The fingers of a small robot hand press light things, up to 0.1 kg, against a bare metal palm, and these slip. Give the palm a soft, grippy face.

The palm is a flat aluminium plate. Measured from the hand's centre line (X towards the thumb) and the forearm's face (Z up), it has an opening below Z 60 between X -15.5 and 5. Above the tabs named next it is flat from X -31 to 21.5, and between the knuckles its top edge is notched, down to about 9 mm below the line of the pivots. Two bracket tabs with screw heads stand on it up to Z 54. The knuckle pivots are at X/Z -27.6/67.5, -12.4/73, 2.8/76 and 18.4/70. When the fingers curl, their first links sweep down to about 5 mm below these pivots. No screw ends stand out above Z 54.

It is used in dry classrooms, and children will pick at it, so it should be cheap to replace. We need 600 a year.

A fingertip presses with only about a newton, so the face must give under very little force. Sponge rubber does, and at 4 mm it lets an uneven object sink in. I buy it as self-adhesive strip and cut it with a steel-rule die. That die is cheap, and the adhesive back saves screws and makes a worn pad easy to change.

The outline follows what surrounds it. The lower edge runs straight at Z 55, 1 mm above the bracket's tabs. The upper edge follows the knuckles and stays 6 mm or more below each pivot, clear of the curling links. The pad is 50 mm wide and reaches under all four fingers. It bridges the top of the plate's opening, where it is held on both sides and above. Its upper edge also crosses the three notches between the knuckles. They reach about 3 mm in under the pad and are less than 5 mm wide at its edge, so the sponge spans them.

The corners are rounded to 1.5 mm, because a sharp corner is where an adhesive pad starts to peel.

The model, in OpenSCAD:

```openscad
// Palm pad. Self-adhesive sponge rubber, against which the fingers press what they hold.

$fn = 96;

THIN = 1.2;
TAPPED = 2;
DEEP_FRONT = 4;
DEEP_IN = DEEP_FRONT + THIN;
DEEP_OUT = DEEP_IN + THIN;
PALM_BACK = DEEP_OUT + TAPPED;  // the plate's face, on which the pad sticks; Y runs from the knuckle pivots out of the palm
PAD = 4;
PAD_CORNER = 1.5;
PAD_OUTLINE = [[-29, 55], [21, 55], [21, 63], [2.8, 70], [-12.4, 67], [-29, 59.5]];

module pad() {
    translate([0, PALM_BACK + PAD, 0])
        rotate([90, 0, 0])
            linear_extrude(height = PAD)
                offset(r = PAD_CORNER)
                    offset(delta = -PAD_CORNER)
                        polygon(PAD_OUTLINE);
}

pad();
```
